Between a quadcopter's 8 g camera and the left side plate of its cage is a gap of 1.25 mm. The part that fills it must hold the camera at any tilt set by hand, and keep vibration off it. Seen from the side, with the tilt axis as datum, an M2 pivot screw passes at the axis and a second M2 screw 6.6 mm above it swings back by 40°. The side plate is 2 mm thick and has a 9 mm hole, 8.4 mm behind the axis and 0.4 mm below, to locate the part. The camera's centre of mass lies within 5 mm of the axis, and full thrust with a light flight pack can give 10 g. The temperature runs from -10 to 40 °C; 2,000 a year.

Silicone stays soft in the cold and grips well, and moulding gives sheet, pad and plug in one piece.

The sheet is 1 mm thick and stays 0.25 mm clear of the camera. Only a pad of 8 mm diameter round the pivot touches it. The pad is 1.5 mm thick in a gap of 1.25 mm, so it is squeezed by 0.25 mm.

With silicone of about 2 MPa stiffness, the pad presses with 0.25 / 1.5 x 2 x 46 mm² = 15 N. At a friction of 0.8 and a mean radius of 2.8 mm it holds about 34 N mm. The camera asks for 0.008 x 9.81 x 10 x 5 = 3.9 N mm. The real grip is still to be tested.

A plug of 9 mm diameter and 2 mm length stands in the side plate's hole, so the damper cannot turn with the camera. Its face has a 5 x 1.2 mm slot. A curved slot in the sheet lets the upper screw swing.

This part cannot keep vibration off by itself. The screws' heads bear on the side plate, so tight screws carry it past the silicone. Even without them, the two pads, left and right, give 2 x 0.67 x 46 / 1.25 = 49 N/mm in shear, and 8 g on that swings at about 400 Hz, while the rotors turn at about 140 Hz in hover. So the damper only holds the tilt, and the cage's designer is asked to set the cage on rubber mounts soft enough to swing at 70 Hz or less, which let about a third through. With the camera the cage weighs about 16 g, so all its mounts together may have at most 0.016 x (2 x 3.14 x 70)² = 3,100 N/m, or 3.1 N/mm, in any direction. At 10 g it then sinks by 0.016 x 9.81 x 10 / 3.1 = 0.5 mm, and more where it overhangs the mounts. It therefore needs 1 mm of room on all sides: at present its tabs stand tight in the frame's plates, and its side plates pass the front standoffs by only 0.25 mm. Until the cage has these mounts, vibration reaches the camera.

The part in FreeCAD (millimetres):

```python
"""Left camera damper.

x runs to the rear and y up, from the quadcopter's origin: the tilt axis stands at PIVOT.
z = 0 is the inner face of the side plate (the cheek), and z points away from the camera.
"""

import math
import FreeCAD as App
import Part
from FreeCAD import Vector

M2_HOLE = 2.2
CHEEK_X, CHEEK_T = 11.25, 2
PIVOT, CAMERA_HOLES, TILT, TILT_MOST = Vector(-142.2, 27.4, 0), 6.6, 34, 40
PLUG_AT, PLUG_D, PLUG_SLOT = Vector(-133.8, 27, 0), 9, (5, 1.2)
CAMERA_W = 20
DAMPER_T, DAMPER_PAD_D, DAMPER_SQUEEZE = 1, 8, 0.25  # only a pad round the pivot presses on the camera
DAMPER_EDGE = [(-146.5, 23, 3), (-128, 21, 4), (-128, 33, 4), (-137, 38, 4), (-146.5, 38, 3)]


def rounded(points):
    """A flat face through corners (x, y, radius), each rounded by its own radius."""
    corners = []
    for before, at, after in zip([points[-1], *points], points, [*points[1:], points[0]]):
        p, r = Vector(at[0], at[1], 0), at[2]
        a = (Vector(before[0], before[1], 0) - p).normalize()
        b = (Vector(after[0], after[1], 0) - p).normalize()
        half = a.getAngle(b) / 2
        reach = r / math.tan(half)
        corners.append((p + a * reach, p + (a + b).normalize() * (r / math.sin(half) - r), p + b * reach))
    edges = []
    for this, following in zip(corners, [*corners[1:], corners[0]]):
        edges.append(Part.Arc(*this).toShape())
        edges.append(Part.LineSegment(this[-1], following[0]).toShape())
    return Part.Face(Part.Wire(edges))


def tilt_slot(width):
    """The curved way of the camera's upper screw; the ends of a like slot in the side plate stop the tilt."""
    def polar(radius, degrees):
        angle = math.radians(degrees)
        return Vector(radius * math.cos(angle), radius * math.sin(angle), 0)

    start, middle, end = 90 - TILT_MOST, 90 - TILT_MOST / 2, 90
    inner, outer = CAMERA_HOLES - width / 2, CAMERA_HOLES + width / 2
    arcs = [
        (polar(outer, start), polar(outer, middle), polar(outer, end)),
        (polar(outer, end), polar(CAMERA_HOLES, end) + polar(width / 2, end + 90), polar(inner, end)),
        (polar(inner, end), polar(inner, middle), polar(inner, start)),
        (polar(inner, start), polar(CAMERA_HOLES, start) + polar(width / 2, start - 90), polar(outer, start)),
    ]
    return Part.Face(Part.Wire([Part.Arc(*[PIVOT + p for p in arc]).toShape() for arc in arcs]))


def straight_slot(length, width):
    """A flat slot along x, centred on the origin, with its overall length."""
    x, r = (length - width) / 2, width / 2
    return Part.Face(Part.Wire([
        Part.LineSegment(Vector(-x, -r, 0), Vector(x, -r, 0)).toShape(),
        Part.Arc(Vector(x, -r, 0), Vector(x + r, 0, 0), Vector(x, r, 0)).toShape(),
        Part.LineSegment(Vector(x, r, 0), Vector(-x, r, 0)).toShape(),
        Part.Arc(Vector(-x, r, 0), Vector(-x - r, 0, 0), Vector(-x, -r, 0)).toShape(),
    ]))


hand = 1
outward = Vector(0, 0, hand)
inward = Vector(0, 0, -hand)

damper = rounded(DAMPER_EDGE).extrude(inward * DAMPER_T)
damper = damper.cut(tilt_slot(M2_HOLE).extrude(inward * DAMPER_T))

pad_t = CHEEK_X - CAMERA_W / 2 + DAMPER_SQUEEZE
damper = damper.fuse(Part.makeCylinder(DAMPER_PAD_D / 2, pad_t, PIVOT, inward)).removeSplitter()
damper = damper.cut(Part.makeCylinder(M2_HOLE / 2, pad_t + 2, PIVOT + outward, inward))

plug_slot = straight_slot(*PLUG_SLOT).extrude(outward * CHEEK_T)
plug_slot.Placement = App.Placement(PLUG_AT, App.Rotation(Vector(0, 0, 1), -TILT))
plug = Part.makeCylinder(PLUG_D / 2, CHEEK_T, PLUG_AT, outward).cut(plug_slot)

result = damper.fuse(plug).removeSplitter()
Part.show(result)
```
